- Rear door of a drone's battery bay. The crew opens it without tools at every battery change.
- Datum: top face of the bay's floor, at mid-width. The bay is 130 mm wide outside and 77.5 mm high.
- The floor, 2 mm thick, has three slots along the door's line, at x -30, 0 and 30 mm, each 19 x 2.8 mm.
- Two captive thumb screws, with ferrules 5.6 mm across, meet nuts at x ±56 mm, 66 mm up.
- The pack's leads leave at x ±14 mm, 34 mm up. Its strap handle, 56 mm wide, stands out between 44 and 59 mm. Both stay outside the closed door.
- A foam buffer, 50 x 12 mm, sits on the inner face, centred 12 mm up, and presses on the pack.
- The 2.5 kg pack can push with 74 N in a hard stop.
- 200 a year.

The pack pushes through the buffer, 12 mm above the floor, while the screws are 66 mm up. They get only 74 x 12/66 = 13 N and the floor slots take the other 61 N, so thumb screws are enough.

The door is routed from 2 mm phenolic laminate. Three tabs, 16 mm long and 1.4 mm deep, hook into the slots. The slots are 0.8 mm wider than the door is thick, and with such short tabs it goes in tilted and swings shut against the buffer. Round reliefs beside the tabs let the edge sit flat on the floor.

A notch 64 mm wide, open at the top, passes leads and handle, so the pack's plug need not be threaded through a hole. Its sill is 22 mm up, which leaves a full-width bar behind the buffer, with 8 mm radii where the bar meets the uprights. The top edge stays 2.5 mm below the bay's roof, for swinging.

CAD program (FreeCAD, mm):

```python
"""Bay door. Hooks into the floor's slots, is swung shut against the pack, and keeps its two screws; the battery's leads and handle pass through its notch.
Drawn flat: x across the bay from mid-width, y up from the floor's top face, z = 0 at the door's outer face."""

import FreeCAD as App
import Part
from FreeCAD import Vector

PLATE = 2
FLOOR_Z = 321.5                     # the bay's roof, as a height in the aircraft
BAY_Z = 242
BAY_HALF = 65
BAY_IN_Z = BAY_Z + PLATE
BAY_H = FLOOR_Z - BAY_IN_Z
TAB_L = 16
TAB_H = 1.4
END_TABS = (-30, 0, 30)
DOOR_SCREW_X = 56
DOOR_SCREW_Z = 310
DOOR_GAP = 2.5
DOOR_FERRULE_D, DOOR_NOTCH, DOOR_SILL = 5.6, 32, 22


def outline(points):
    corners = [Vector(x, y, 0) for x, y in points]
    return Part.Face(Part.makePolygon(corners + corners[:1]))


def discs(d, points):
    return [Part.makeCylinder(d / 2, PLATE, Vector(x, y, 0)) for x, y in points]


def tabs(places, edge, way):
    """Tabs on the door's edge, for the floor's slots."""
    low = min(edge, edge + way * TAB_H)
    return [Part.makeBox(TAB_L, TAB_H, PLATE, Vector(x - TAB_L / 2, low, 0)) for x in places]


def tab_reliefs(places, edges):
    """The router's bite beside each tab"""
    return discs(2.4, [(x + s * (TAB_L / 2 + 1.2), y) for x in places for s in (1, -1) for y in edges])


def round_corners(shape, y, radius):
    """Rounds the upright edges at height y."""
    edges = [e for e in shape.Edges
             if e.BoundBox.ZLength > PLATE / 2 and abs(e.CenterOfMass.y - y) < 0.01]
    return shape.makeFillet(radius, edges)


top = BAY_H - DOOR_GAP
half = [(BAY_HALF, 0), (BAY_HALF, top), (DOOR_NOTCH, top), (DOOR_NOTCH, DOOR_SILL)]
door = outline(half + [(-x, y) for x, y in reversed(half)]).extrude(Vector(0, 0, PLATE))
door = round_corners(door, top, 3)
door = round_corners(door, DOOR_SILL, 8)
door = door.cut(tab_reliefs(END_TABS, (0,)))
door = door.fuse(tabs(END_TABS, 0, -1)).removeSplitter()
door = door.cut(discs(DOOR_FERRULE_D, [(s * DOOR_SCREW_X, DOOR_SCREW_Z - BAY_IN_Z) for s in (1, -1)]))

result = door
Part.show(result)
```
